An electrician who opens this wall-mounted motor starter needs printed information in view. Put it on a label on the left inner wall of the plastic box, a smooth, flat moulded face.

Measure depth from the back of the box and height from its middle. The free area runs from 76 to 164 mm in depth and from −118 to −2 mm in height. A 19 mm square cable mount, centred at depth 132 and height 8, closes it at the top; another, centred at depth 66 and height −22, closes it at the back. Three wires run from one mount to the other, about 8 mm off the wall, and cross the upper part of the area down to a height of about −25. The label carries no load. It must stay flat and legible for the starter's life in air that can be damp, and survive a rub from wires or fingers. Make 4,000 a year.

Polyester film suits a label that has to outlast damp air and rubbing: it does not swell or tear as paper does. At 0.1 mm it lies flat on the wall and offers wires no edge to catch on. Adhesive holds it, so the sealed box needs no hole.

The outline is a plain 52 × 44 mm rectangle, which fits the free area of 88 × 116 mm with room to place it by hand. Its top edge belongs at a height of −40 or lower, so that the wires between the mounts do not hide the print; the 78 mm left there still take its 44 mm with ease. Its corners have a 1.5 mm radius, because a sharp corner is the first place where a label lifts. The radius also lets one bent steel rule cut the whole outline. A steel-rule die is cheap enough for 4,000 a year, and the shape asks for nothing more precise.

The part in build123d (millimetres):

```python
"""Wall label."""

from build123d import *

CENTRE = [(0, 0)]
DRAFT = 1
LABEL_T = 0.1
WALL_LABEL = (52, 44)


def drafted(sketch, z0, z1, at=CENTRE, draft=DRAFT, mode=Mode.ADD):
    """Extrudes a sketch from z0 to z1, narrowing by the draft, at each place."""
    solid = Solid.extrude(sketch.face(), (0, 0, z1 - z0))
    if draft:
        sides = solid.faces().sort_by(Axis.Z)[1:-1]
        solid = solid.draft(sides, Plane.XY if z1 > z0 else Plane.YX, draft)
    with Locations(*at):
        add(Pos(0, 0, z0) * solid, mode=mode)


def slab(w, h, z0, z1, at=CENTRE, r=0, draft=DRAFT, mode=Mode.ADD):
    with BuildSketch() as plan:
        RectangleRounded(w, h, r) if r else Rectangle(w, h)
    drafted(plan.sketch, z0, z1, at, draft, mode)


def make_label(w, h):
    with BuildPart() as part:
        slab(w, h, 0, LABEL_T, r=1.5, draft=0)
    return part.part


result = make_label(*WALL_LABEL)
```
